Needed: the outer end wall of the enclosure round a lifter's opening gearmotor. Take heights from the girder's top and widths from its middle.

1. The wall stands across the girder, which is 233 mm wide to each side over its webs and 227 mm over the 12 mm top plate that lies on them, and is fixed to its top and its front web.
2. At the rear it meets the roof of a cabinet hood, 308 mm up.
3. A removable cover of about 15 kg lies over its edge. The cover's inside is 413 mm out up to 601 mm, then bevels to 383 mm out at 631 mm.
4. In front the enclosure reaches down to -379 mm, where a panel joins the wall.
5. It carries M8 lugs for that cover, and two more on its outer face for the next cover, 398 mm out in front at -332 and -2 mm.
6. The hall is dusty, so no open gaps.

One flat plate can close the whole end, because every neighbour meets it square. I cut it by laser from 4 mm S235, thick enough to weld lugs on and to stand up to a knock without folded edges.

The lower edge is stepped to sit on three levels. It rests on the girder's top over 454 mm, reaches down in front of the web to -379 mm, and at the rear stops at 308 mm on the hood's roof. At each side it overhangs the top plate by 6 mm, and the weld must fill the step of 6 x 12 mm there. That gives long weld lines on the girder and the hood. But need 6 is missed: in front the enclosure is open below, over 177 mm from the web to the panel and 477 mm along the girder, and past the wall's rear edge it opens into the hood. This wall can't close either opening, so the gearmotor must keep the dust out itself: order it to IP55.

The upper edge is the cover's inside profile, with its corners rounded by 6 mm to stay clear of the bends. The front part is 180 mm wide, which leaves room for the lugs on both faces. There are no holes: all the screws go into the lugs.

The part in FreeCAD (millimetres):

```python
"""Drive wall. x runs across the girder from its middle, with the front at -x; the girder's top lies at y = 1692; z runs outward from the inner face."""

import FreeCAD as App
import Part
from FreeCAD import Vector

WELDED_PLAY = 1
SIDE_STRIP_T = 5
LINING_T = 12
SHIM_T = 3
PAD_T = LINING_T + SHIM_T
POST_HALF = 100
RUNNER_W = 100
RUNNER_SIDE = POST_HALF + RUNNER_W
WEB_IN = RUNNER_SIDE + PAD_T + WELDED_PLAY + SIDE_STRIP_T
WEB_T = 12
CEILING = 1680
WEB_OUT = WEB_IN + WEB_T
GIRDER_TOP = CEILING + WEB_T
COVER_Z = 1313
HOUSE_HALF = 413
HOUSE_TOP = 2323
HOUSE_BEVEL = 30
HOUSE_T = 4
HOOD_TOP = 2000


def outline(*corners):
    """A face through corners (x, y)."""
    points = [Vector(x, y, 0) for x, y in corners]
    return Part.Face(Part.makePolygon(points + points[:1]))


face = outline(
    (-WEB_OUT, COVER_Z),
    (-WEB_OUT, GIRDER_TOP),
    (WEB_OUT, GIRDER_TOP),
    (WEB_OUT, HOOD_TOP),
    (HOUSE_HALF, HOOD_TOP),
    (HOUSE_HALF, HOUSE_TOP - HOUSE_BEVEL),
    (HOUSE_HALF - HOUSE_BEVEL, HOUSE_TOP),
    (-HOUSE_HALF + HOUSE_BEVEL, HOUSE_TOP),
    (-HOUSE_HALF, HOUSE_TOP - HOUSE_BEVEL),
    (-HOUSE_HALF, COVER_Z),
)
t = HOUSE_T

part = face.extrude(Vector(0, 0, t))

# The four upright edges at the roof's bevels
roof_edges = [
    e for e in part.Edges
    if abs(e.CenterOfMass.z - t / 2) < 0.01 and e.CenterOfMass.y > HOUSE_TOP - HOUSE_BEVEL - 1
]

result = part.makeFillet(6, roof_edges)
Part.show(result)
```
